Nine balls of 7.94 mm run on a 39 mm pitch circle and must be kept evenly spaced. Design one half of the cage; two identical halves meet at the ball plane and are joined once the balls are in.

The inner ring's shoulder is 33.8 mm in diameter and the outer ring's bore is 44 mm. The cage should touch neither. On each side a rubber seal comes to 5.3 mm from the ball plane, at the pitch circle.

The cage carries no bearing load. It is pushed round by the balls at 0.4 of shaft speed, so up to 1,800 rpm, in lithium grease at -20 to 120 °C. We use 400,000 halves a year.

With no load but its own drag, the cage can be thin. It is pressed from 0.6 mm DC01, which suits 400,000 a year.

The ring of metal is 4.2 mm wide, centred on the pitch circle, and leaves 0.5 mm to the inner ring and 0.4 mm to the outer. The pockets are spherical, with a 4.1 mm radius. That gives each ball 0.13 mm of play, so the balls guide the cage before it can reach either ring. The pocket crowns stand 4.7 mm from the ball plane, 0.6 mm short of the seal.

Between pockets about 3 mm of flat remains. Each flat has a 1.3 mm hole for a 1.2 mm rivet, with room for its head. The holes are pierced after the pockets are pressed, so that forming cannot drag them out of place and any two halves line up.

The model, in CadQuery:

```python
"""Cage half."""

import cadquery as cq

BALLS, BALL_D, PITCH_D = 9, 7.94, 39
CAGE_T, CAGE_W, POCKET_R, CAGE_BEND = 0.6, 4.2, 4.1, 0.6
RIVET_HOLE = 1.3


def cage_form(lift):
    """All that lies under the cage half's inner (lift 0) or outer (lift CAGE_T) face."""
    balls = cq.Workplane("XY").polarArray(PITCH_D / 2, 0, 360, BALLS).sphere(POCKET_R + lift)
    return (
        cq.Workplane("XY")
        .workplane(offset=lift)
        .circle(PITCH_D)
        .extrude(-BALL_D)
        .union(balls)
        .faces("|Z")
        .faces(">Z")
        .edges(cq.selectors.RadiusNthSelector(0))
        .fillet(CAGE_BEND + CAGE_T - lift)
    )


def rivet_places():
    return cq.Workplane("XY").polarArray(PITCH_D / 2, 180 / BALLS, 360, BALLS)


ring = (
    cq.Workplane("XY")
    .workplane(offset=-CAGE_T)
    .circle((PITCH_D + CAGE_W) / 2)
    .circle((PITCH_D - CAGE_W) / 2)
    .extrude(BALL_D)
)
rivet_holes = rivet_places().circle(RIVET_HOLE / 2).extrude(BALL_D, both=True)

cage = cage_form(CAGE_T).cut(cage_form(0)).intersect(ring).cut(rivet_holes)

result = cage
```
